Flexible strip wanders sideways on its table unless something steers its edges. Design that guide. One design should serve both edges, at the entry and at the exit.

Take the strip's middle as y = 0, the table's top as z = 0 and the guide's own middle as x = 0. The strip is nominally 250 mm wide and up to 0.4 mm thick, and the guide must set to any width from 240 to 260 mm. Its outer 12 mm are bare; further in lies wet paste that nothing may touch. The edge must not ride up. The table reaches to y = -141. Outside it a rail runs from y = -154 to y = -142, its top at z = 1, with M4 threads at x = ±28, y = -148.

A camera passes at z = 20. The next lane's half begins at y = -160, whatever the setting. Forces are a few newtons, but the rubbing never stops. 480 a year.

Two surfaces do the work: a fence beside the strip, and a roof over its edge. Both are milled from one piece of 6061. It is tumbled so that no edge scratches, and hard anodised against the rubbing.

The roof is 3 mm thick and lies on the rail, so its underside is 1 mm above the table and clears the thickest strip by 0.6 mm. It covers 6 mm of the strip, half of the bare edge. The fence fills that 1 mm and stands 0.2 mm off a 250 mm strip. At both ends it flares back 3 mm over 15 mm, so the strip can't catch whichever way round the guide is fitted.

Two slots, 4.5 mm wide, give the 5 mm of setting either way. At 260 mm the outer edge is at y = -159, just inside the lane's half. At 240 mm the slots' open ends come under the screw heads, and the outer third of each head bears on nothing.

The model, in FreeCAD:

```python
"""Edge guide. Its fence stands on the table and steers the strip's edge, and its roof keeps the edge down. The slots set it to the strip's width.
Heights count from the floor: the table's top, z = 0 in the brief, lies at z = 900 here."""

import FreeCAD as App
import Part
from FreeCAD import Vector

UP = Vector(0, 0, 1)
DOWN = Vector(0, 0, -1)
CLEARANCE = {3: 3.4, 4: 4.5, 5: 5.5, 6: 6.6, 8: 9, 10: 11, 16: 17.5}


def about(half, middle=0):
    return (middle - half, middle + half)


LINE = 900  # height of the table's top, on which the strip lies
LANE_HALF = 154
STRIP_W, STRIP_RANGE, STRIP_PLAY = 250, 10, 0.4  # the guides set to any width from 240 to 260
SIDE_RAIL_T = 12
SIDE_RAIL_Z = (872, LINE + 1)
EDGE_GUIDE_L, EDGE_GUIDE_W, EDGE_GUIDE_T, FENCE_W, FENCE_FLARE = 86, 35, 3, 8, (15, 3)
EDGE_GUIDE_SEATS = [(x, SIDE_RAIL_T / 2 - LANE_HALF, SIDE_RAIL_Z[1] + EDGE_GUIDE_T) for x in about(28)]


def block(x, y, z):
    return Part.makeBox(x[1] - x[0], y[1] - y[0], z[1] - z[0], Vector(x[0], y[0], z[0]))


def prism(span, points):
    """Extrudes an outline through (x, y) points over a span of Z."""
    corners = [Vector(x, y, span[0]) for x, y in points]
    return Part.Face(Part.makePolygon(corners + corners[:1])).extrude(UP * (span[1] - span[0]))


roof, face, (start, end), (run, flare) = (SIDE_RAIL_Z[1], SIDE_RAIL_Z[1] + EDGE_GUIDE_T), -(STRIP_W + STRIP_PLAY) / 2, about(EDGE_GUIDE_L / 2), FENCE_FLARE

guide = block((start, end), (-LANE_HALF, EDGE_GUIDE_W - LANE_HALF), roof)
guide = guide.makeFillet(4, [e for e in guide.Edges if e.BoundBox.ZLength > EDGE_GUIDE_T / 2])
fence = prism((LINE, roof[0]), [(start, face - FENCE_W), (end, face - FENCE_W), (end, face - flare), (end - run, face), (start + run, face), (start, face - flare)])
guide = guide.fuse(fence).removeSplitter()

for x, y, z in EDGE_GUIDE_SEATS:
    slot = block(about(CLEARANCE[4] / 2, x), (-LANE_HALF, y + STRIP_RANGE / 2), roof)
    slot_end = Part.makeCylinder(CLEARANCE[4] / 2, EDGE_GUIDE_T, Vector(x, y + STRIP_RANGE / 2, z), DOWN)
    guide = guide.cut(slot).cut(slot_end)

result = guide.removeSplitter()
Part.show(result)
```
